A small piston turns pilot air of 2 to 8 bar into the push that shifts a valve's spool by 4.5 mm. It runs in a moulded 17 mm bore, 9 mm deep from its floor, which continues as a 10 mm bore in the valve body. At rest the spool's flat end is 8 mm from the floor. At 2 bar the spool resists with up to 22 N plus the friction of its seals. Air enters by a 1.6 mm hole in the floor, 6.8 mm off the axis, and has no oil in it; 20,000 pistons are needed a year.

The full bore gives 227 mm² × 0.2 MPa = 45 N at 2 bar, about twice the spool's resistance. Acetal slides well without oil and can be injection moulded to shape.

A 13 mm hub, 2.7 mm long, carries a bought U-cup of 13x17x2.4 with its lips toward the air. A 16.6 mm flange behind it backs the seal. The flange ends 4 mm from the base, so after the full 4.5 mm it is at 8.5 mm, still inside the 9 mm bore.

A stem of about 8 mm reaches the spool at 8 mm and follows it into the 10 mm bore. At 8 bar it carries 182 N on about 34 mm², or 5 MPa. The piston is hollow from below, to keep the walls even, with 2 mm left at the tip. A slot 0.6 mm deep across the base lets air spread under it while it rests on the floor.

CAD program (OpenSCAD, mm):

```openscad
// Pilot piston.

$fn = 96;

EPS = 0.01;
VALVE_L = 50;
END = VALVE_L / 2;
PILOT_L = 21;
SHIFT = 4.5;
SPOOL_END = 23.75;
PILOT_BORE = 17;
PILOT_FLOOR = 12;
PILOT_HUB = 13;
PILOT_HUB_L = 2.7;
PILOT_PISTON_L = PILOT_L - PILOT_FLOOR + END - SHIFT / 2 - SPOOL_END;
FILLET = 0.5;

function unit(v) = v / norm(v);

// Points of the arc of radius r that rounds corner p between its neighbours a and b.
function arc(a, p, b, r) =
    let (
        u = unit(a - p),
        v = unit(b - p),
        half = acos(u * v) / 2,
        inward = unit(u + v),
        centre = p + inward * r / sin(half),
        middle = atan2(-inward[1], -inward[0]),
        sweep = sign(cross(u, v)) * (90 - half),
        steps = $fn / 8
    )
    [for (i = [0 : steps])
        let (t = middle + sweep * (1 - 2 * i / steps))
        centre + r * [cos(t), sin(t)]];

// Revolves [diameter, z, fillet radius] points, closed to the axis; the radius is optional.
module spin(line) {
    last = len(line) - 1;
    points = [
        [0, line[0][1]],
        for (p = line) [p[0] / 2, p[1]],
        [0, line[last][1]]
    ];
    rotate_extrude()
        polygon([
            points[0],
            for (i = [0 : last])
                each len(line[i]) == 3
                    ? arc(points[i], points[i + 1], points[i + 2], line[i][2])
                    : [points[i + 1]],
            points[last + 2]
        ]);
}

module piston() {
    difference() {
        spin([
            [PILOT_HUB - 0.1, 0],
            [PILOT_HUB, PILOT_HUB_L],
            [PILOT_BORE - 0.4, PILOT_HUB_L],
            [PILOT_BORE - 0.4, 4],
            [8, 4, FILLET],
            [7.8, PILOT_PISTON_L, FILLET]
        ]);
        spin([
            [9.6, -EPS],
            [9.6, 0],
            [9.4, 1.6, FILLET],
            [4.6, 1.6, FILLET],
            [4.4, PILOT_PISTON_L - 2, FILLET]
        ]);
        cube([PILOT_BORE, 2.4, 1.2], center = true);
    }
}

piston();
```
